- Frames the start button, stop button and single-step switch on the roof of a machine's control box, so that they read as one group.
- Datum: the start button's centre. The stop button is 56 mm toward the operator. The switch is 40 mm away from the operator and 5 mm to the right.
- Both buttons need a 22.3 mm hole and have bezels 42 mm wide and 32 mm deep. The switch has a 6 mm neck.
- The 1.5 mm steel roof has the same holes, and two of 3.4 mm, 25 mm left and right of the stop button.
- Room: 30 mm to the left, 37 mm to the right, 56 mm to the rear, 93 mm to the front.
- The button necks are 16 mm long and also pass the roof. Workshop air, oily fingers.
- Six a year.

Nothing loads this plate except fingers, and the buttons clamp it to the roof. Sheet 1.2 mm thick is enough, and it uses little of the 16 mm necks. It is laser cut from 5052 aluminium, which doesn't rust under oily hands, and painted white.

The outline is 58 x 138 mm with 2 mm corners. That leaves 8 mm beside the bezels and stays 1 mm inside the tightest limit, on the left. Front and rear it keeps 6 and 5 mm clear.

Two M3 screws go beside the stop button, where the roof has its holes. Their heads just clear the bezel, and 4 mm remains from hole centre to edge. They keep the plate square while the buttons are fitted. All holes are cut in the same pass as the outline, so they match the roof without drilling.

The model, in CadQuery:

```python
"""Button plate, seen from above: x to the right, y away from the operator.

The origin is the middle of the outline, on the underside; the start button's centre lies at (0, 18).
"""

import cadquery as cq

THIN = 1.21
CLEAR = {3: 3.4, 4: 4.5, 5: 5.5, 6: 6.6, 8: 9, 10: 11}  # ISO 273
DEVICE_D = 22  # IEC 60947-5-1 panel hole 22.3
BUTTON_AT, STEP_SWITCH_AT = [(150, 56), (150, 112)], (155, 16)  # x to the right, z toward the operator, from the middle of the roof's rear edge
BUTTON_PLATE_AT, BUTTON_PLATE_W, BUTTON_PLATE_L, BUTTON_PLATE_SCREWS = (150, 74), 58, 138, [(125, 112), (175, 112)]

BUTTON_HOLES = [(DEVICE_D + 0.3, BUTTON_AT), (6.3, [STEP_SWITCH_AT]), (CLEAR[3], BUTTON_PLATE_SCREWS)]


def flat_plate(length, width, thickness, corner, *holes):
    plate = (
        cq.Workplane("XY")
        .box(length, width, thickness, centered=(True, True, False))
        .edges("|Z")
        .fillet(corner)
    )
    for d, spots in holes:
        plate = plate.cut(cq.Workplane("XY").pushPoints(spots).circle(d / 2).extrude(thickness))
    return plate


x0, z0 = BUTTON_PLATE_AT

result = flat_plate(BUTTON_PLATE_W, BUTTON_PLATE_L, THIN, 2, *[(d, [(x - x0, z0 - z) for x, z in spots]) for d, spots in BUTTON_HOLES])
```
